- Job: turn a hose spool and carry its water, 40 L/min at 345 bar; no yield at 518 bar. 2,000 a year.
- Positions run from the spool's middle; "inlet" and "crank" name the ends.
- Discs with 26.3 mm holes, welded on at 152 mm each way.
- Bearings, 25 mm bore, 34.1 mm long, located with their inner faces at 166.2 mm each way.
- Brake drum, 25 mm bore, from 200 to 224 mm, inlet end.
- Swivel, 1/2 NPT female, mouth at 235.4 mm, 12 mm engaged.
- Outlet elbow at 64 mm toward the inlet: 15.9 mm spigot, 10 mm bore, its end 9 mm from the axis, welded.
- Crank hub, 20 mm bore, from 230 mm, with a 6 mm cross pin at 240 mm; 32.5 N m.
- The crank end is closed by an M14 x 1.5 taper plug.
- Load: 1,440 N across the spool in shocks.

Bending is mild here; pressure and welding decide. I take S355 tube, 26 mm outside with an 11 mm bore: weldable, and thick enough that 345 bar gives only 50 MPa of hoop stress in the plain bore. The cross bore for the elbow concentrates it. I estimate 330 MPa there at 518 bar, so that needs a proof test.

The 26 mm middle steps down to 24.98 mm journals at 166.2 mm, and these shoulders locate the bearings. The inlet end carries the 1/2 NPT thread. The crank end drops to 19.95 mm for the hub.

The plug must sit beyond the cross pin. A 15 mm way, 24 mm deep, lets it pass and leaves a 2.5 mm wall at the pin. At 32.5 N m the pin presses on that wall with 1,860 N, or 125 MPa. The plug's thread then lies under the thicker journal.

Each end is turned in a collet; the elbow's seat and the pin hole are drilled in a jig. Journals, crank seat and threads are masked from the powder; the hub has only 0.05 mm of play on its seat.

CAD program (FreeCAD, mm):

```python
"""Axle tube. One tube, with z = 0 at the spool's middle: 1/2 NPT male for any reel swivel at +z, crank seat and plug at -z."""

import FreeCAD as App
import Part
from FreeCAD import Vector

BLOCK_X = 186
INSERT_L = 34.1
INSERT_SHORT = 14.3
WINDOW_X = -64
NPT_D = 21.06
NPT_ENGAGED = 12
AXLE_D, JOURNAL_D = 26, 24.98
AXLE_BORE = 11
JOURNAL_END = 230
PLUG_D = 14
PLUG_PITCH = 1.5
PLUG_WAY, PLUG_SUNK, PLUG_THREAD, PLUG_DRILLED = 15, 24, 13, 42  # the way in passes the plug's large end
RISER_BORE = 10
RISER_SEAT = 16
RISER_FOOT = 9
SWIVEL_X = -319
BODY_L = 56
GLAND_FLANGE = 4.5
HEAD_L = 23
END_PLAY = 0.1
HUB_SEAT_D, HUB_SEAT_L, HUB_PIN_D, HUB_PIN_Z = 19.95, 21, 6, 10
JOURNAL_X = BLOCK_X - INSERT_L + INSERT_SHORT  # the shoulders that the bearings are pushed against
HEAD_Z = BODY_L + GLAND_FLANGE + END_PLAY
STEM_END = HEAD_Z + HEAD_L
INLET_END = NPT_ENGAGED - STEM_END - SWIVEL_X
CRANK_END = JOURNAL_END + HUB_SEAT_L


def turned(*outline):
    """Revolves (diameter, z) corners about z."""
    points = [Vector(d / 2, 0, z) for d, z in outline]
    face = Part.Face(Part.makePolygon(points + points[:1]))
    return face.revolve(Vector(0, 0, 0), Vector(0, 0, 1), 360)


def drilled(d, depth, start, direction):
    """The room that a 118 degree drill leaves, from start along direction."""
    tip = Part.makeCone(d / 2, 0, 0.3 * d, start + direction * depth, direction)
    return Part.makeCylinder(d / 2, depth, start, direction).fuse(tip)


journal = [(AXLE_D, JOURNAL_X - 0.2), (JOURNAL_D, JOURNAL_X), (JOURNAL_D, JOURNAL_END - 0.5), (JOURNAL_D - 1, JOURNAL_END)]
tube = turned(
    (AXLE_BORE, -CRANK_END), (HUB_SEAT_D - 2, -CRANK_END), (HUB_SEAT_D, 1 - CRANK_END), (HUB_SEAT_D, -JOURNAL_END),
    *[(d, -z) for d, z in journal[::-1]], *journal,
    (NPT_D, JOURNAL_END), (NPT_D, INLET_END - 2), (NPT_D - 4, INLET_END), (AXLE_BORE, INLET_END),
)

crank_face = Vector(0, 0, -CRANK_END)
for d, depth in [(PLUG_WAY, PLUG_SUNK), (PLUG_D - PLUG_PITCH, PLUG_DRILLED)]:
    tube = tube.cut(drilled(d, depth, crank_face, Vector(0, 0, 1)))
plug_thread = Part.makeCylinder(PLUG_D / 2, PLUG_SUNK + PLUG_THREAD, crank_face)
tube = tube.cut(plug_thread)

hub_pin = Part.makeCylinder(
    HUB_PIN_D / 2, 2 * AXLE_D, Vector(-AXLE_D, 0, -JOURNAL_END - HUB_PIN_Z), Vector(1, 0, 0)
)
tube = tube.cut(hub_pin)

riser_seat = drilled(RISER_SEAT, AXLE_D - RISER_FOOT, Vector(AXLE_D, 0, -WINDOW_X), Vector(-1, 0, 0))
riser_bore = Part.makeCylinder(RISER_BORE / 2, AXLE_D / 2, Vector(0, 0, -WINDOW_X), Vector(1, 0, 0))
tube = tube.cut(riser_seat).cut(riser_bore)

result = tube.removeSplitter()
Part.show(result)
```
